- The robot's half of a hand-operated tool changer: it centres the tool and houses the cross bolt that locks it.
- Datum: back face and centre axis. The tool's face meets this part 36 mm in front; both are 100 mm in diameter.
- Behind: an adapter with a 50 mm pilot, 2 mm high, and four M6 threads on an 80 mm circle, their angle free. The body must come off this pilot again for service.
- In front: the tool's 50 mm spigot, and a hole for a 6 mm index pin on the 80 mm circle, 157.5° round from the bolt's side (anticlockwise, seen from the front).
- Bolt: 12 mm, lying across, 20 mm from the back and 25 mm off the axis; head 14.5 mm, at the latch's end. It needs a 4 mm stop pin beside it, 27 mm from the middle toward the head and 5.5 mm outside the bolt's axis, an M5 ball catch behind it, 27 mm the other way, and, at the rim, a 10 mm latch plunger for its lever, 83° round and level with the bolt.
- The bolt pulls with 1.6 kN. Chips and coolant; frequent changes.
- 2,000 a year.

A ring does it all: 100 mm outside, 50 mm bore, 36 mm long. It is turned from 6061 tube, which saves boring out the middle, then milled, and hard anodised because spigot and bolt rub at every change. A coat of 0.05 mm closes a hole by 0.05 mm, half of it growing outward on each wall, and the drawn sizes hold after it: the bore and the bolt's hole are cut that much larger first, and the press holes and the M5 thread are masked.

The bolt's axis lies on the edge of the bore, so half the bolt reaches in to grip the tool. About 36 mm of its length stays in full metal: 1,600 / (12 × 36) = 3.7 MPa. A 15 mm counterbore sinks its head almost flush with the rim.

The four screws are turned 20° from the bolt's square. At 45° two would stand at 28 mm and run straight through the bolt; at 20° the nearest hole clears it by 2 mm. Their heads sink 9 mm, so the front face stays free.

The index and stop pins get holes 0.02 mm under size, and so does the plunger, so that all press in. A notch 2.5 mm deep in the back edge lets a screwdriver lift the body off its pilot.

CAD program (FreeCAD, mm):

```python
"""Changer body."""

import math
import FreeCAD as App
import Part
from FreeCAD import Vector

PINNED = 0.02
CLEAR = {3: 3.4, 4: 4.5, 5: 5.5, 6: 6.6, 8: 9, 10: 12}
SINK = {3: 6.5, 4: 8, 5: 10, 6: 11, 8: 15}
CHANGER_BACK = 92
CHANGER_FACE = 128
PRY_ANGLE = 57
CHANGER_D = 100
CHANGER_BORE = 50
CHANGER_CIRCLE = 80
BOLT_LEVEL = 112
BOLT_D = 12
BOLT_HEAD = 36
BOLT_STOP, STOP_PIN_D, STOP_PIN_OFF = 27, 4, 5.5      # stop pin and detent from the bolt's middle; the pin's size and its distance from the axis
LATCH_ANGLE = 83
LATCH_BODY = (10, 14)


def polar(r, degrees):
    return r * math.cos(math.radians(degrees)), r * math.sin(math.radians(degrees))


def ring(circle, angles, start=0):
    """Spots on a bolt circle: a count, or a list of angles."""
    angles = [360 * k / angles for k in range(angles)] if isinstance(angles, int) else angles
    return [polar(circle / 2, start + a) for a in angles]


def spun(section):
    """A body of revolution about Z from its section (r, z)."""
    points = [Vector(r, 0, z) for r, z in section]
    face = Part.Face(Part.makePolygon(points + points[:1]))
    return face.revolve(Vector(0, 0, 0), Vector(0, 0, 1), 360)


length = CHANGER_FACE - CHANGER_BACK
edge = 1
outer, inner = CHANGER_D / 2, CHANGER_BORE / 2
CHANGER_SPOTS, INDEX_AT = ring(CHANGER_CIRCLE, 4, start=20), ring(CHANGER_CIRCLE, [157.5])
BOLT_AT = (CHANGER_BORE / 2, BOLT_LEVEL - CHANGER_BACK)
STOP_PIN_AT, DETENT_AT = (CHANGER_BORE / 2 + STOP_PIN_OFF, BOLT_STOP), (CHANGER_BORE / 2, -BOLT_STOP)

body = spun([(outer - edge, 0), (outer, edge), (outer, length - edge), (outer - edge, length),
             (inner + edge, length), (inner, length - edge), (inner, edge), (inner + edge, 0)])

cuts = []

# counterbored screw holes
for x, y in CHANGER_SPOTS:
    cuts.append(Part.makeCylinder(SINK[6] / 2, 10, Vector(x, y, length - 9)))
    cuts.append(Part.makeCylinder(CLEAR[6] / 2, length + 2, Vector(x, y, -1)))

# reamed index hole, with the drill's point below it
ream, drill = 6 - PINNED, 6 - PINNED - 0.2
for x, y in INDEX_AT:
    hole = spun([(0, 0), (ream / 2, 0), (ream / 2, -10), (drill / 2, -10), (drill / 2, -11), (0, -11 - 0.3 * drill)])
    cuts.append(hole.translated(Vector(x, y, length)))

# stop pin and detent
cuts.append(Part.makeCylinder((STOP_PIN_D - PINNED) / 2, length + 2, Vector(*STOP_PIN_AT, -1)))
cuts.append(Part.makeCylinder(5 / 2, 16, Vector(*DETENT_AT, -1)))

# bolt, with the seat of its head
x, z = BOLT_AT
cuts.append(Part.makeCylinder(15 / 2, 12.2, Vector(x, BOLT_HEAD - 0.2, z), Vector(0, 1, 0)))
cuts.append(Part.makeCylinder(BOLT_D / 2, BOLT_HEAD + 47, Vector(x, -47, z), Vector(0, 1, 0)))

# pry notch
for x, y in ring(CHANGER_D + 18, [PRY_ANGLE]):
    cuts.append(Part.makeCylinder(32 / 2, 3.5, Vector(x, y, -1)))

# latch hole, from the rim into the bore
cuts.append(Part.makeCylinder((LATCH_BODY[0] - PINNED) / 2, 27,
                              Vector(*polar(CHANGER_D / 2 - 26, LATCH_ANGLE), BOLT_AT[1]),
                              Vector(*polar(1, LATCH_ANGLE), 0)))

for cutter in cuts:
    body = body.cut(cutter)

result = body.removeSplitter()
Part.show(result)
```
